- Locks the lid of a centrifuge-type instrument: a sprung bolt under the deck shoots through it. 400 a year.
- Datum: underside of the lid's top, above the bolt's centre line. The hinge pin is 299 mm behind and 19 mm below.
- Bolt: 14 mm high, 2 mm thick, centre 56.5 mm down, moving sideways. On closing, the part must wedge it back by its ramp.
- A switch plunger below must be pressed when the lid is shut; its top is then 67.5 mm down.
- On the way it passes a deck slot 5 mm wide, from 16 mm in front of the datum to 14 mm behind, 22.5 mm down.
- The lid's front wall leans: its inner face is 3.2 mm ahead of the datum at the top, and 14.7 mm ahead 16 mm down.
- An 80 N pull at the locked lid's edge gives 80 x 318 / 299 = 85 N here.
- Spills wet it, and hands pass it when the lid is open.

The bolt needs an eye with some play, so that it shoots home every time. The eye is 6 x 17.7 mm, with 1.2 mm free below the bolt and 2.5 mm above. The strip under it is 2.8 mm high and takes the pull: 85 x 6 / 4 = 128 N mm on 2 x 2.8² / 6 = 2.6 mm³, or 49 MPa.

It is laser cut from 2 mm stainless 304 with one bend, then tumbled to take off sharp edges. Paint would soon rub off where the bolt slides, and the place gets wet.

The blade is 18 mm wide. Its tip swings about 4 mm forward as it leaves the deck, which the 30 mm slot allows, and its lower corners are cut off by 2 mm. The flat end pushes the bolt's ramp and then the switch.

The 20 x 24 mm foot, welded under the lid's top, sits behind the bolt's line, because the leaning front wall leaves no room above the blade's front half. A slanted neck joins the two.

The model, in CadQuery:

```python
"""Lid hook. Hangs from the cover; origin on its foot, over the bolt."""

import cadquery as cq

HEIGHT = 310
SHEET = 1.5
HEAVY = 2
BOLT_Z = 252
HOOK_TIP = 241
HOOK_W = 18
BOLT_H = 14
EYE_UNDER = 1.2
EYE_OVER = 2.5

drop, eye, half = HEIGHT - SHEET - HOOK_TIP, BOLT_Z - HEIGHT + SHEET, HOOK_W / 2

foot = (
    cq.Workplane("XZ")
    .moveTo(20, 0)
    .lineTo(2 * HEAVY, 0)
    .tangentArcPoint((0, -2 * HEAVY), relative=False)
    .lineTo(0, -6)
    .lineTo(HEAVY, -6)
    .lineTo(HEAVY, -2 * HEAVY)
    .tangentArcPoint((2 * HEAVY, -HEAVY), relative=False)
    .lineTo(20, -HEAVY)
    .close()
    .extrude(-24)
)

plate = (
    cq.Workplane("YZ")
    .polyline([
        (-half + 2, -drop), (half - 2, -drop), (half, 2 - drop), (half, -19), (24, -10),
        (24, -6), (0, -6), (-half, -16), (-half, 2 - drop),
    ])
    .close()
    .moveTo(0, eye + (EYE_OVER - EYE_UNDER) / 2)
    .rect(6, BOLT_H + EYE_UNDER + EYE_OVER)
    .extrude(HEAVY)
)

result = foot.union(plate)
```
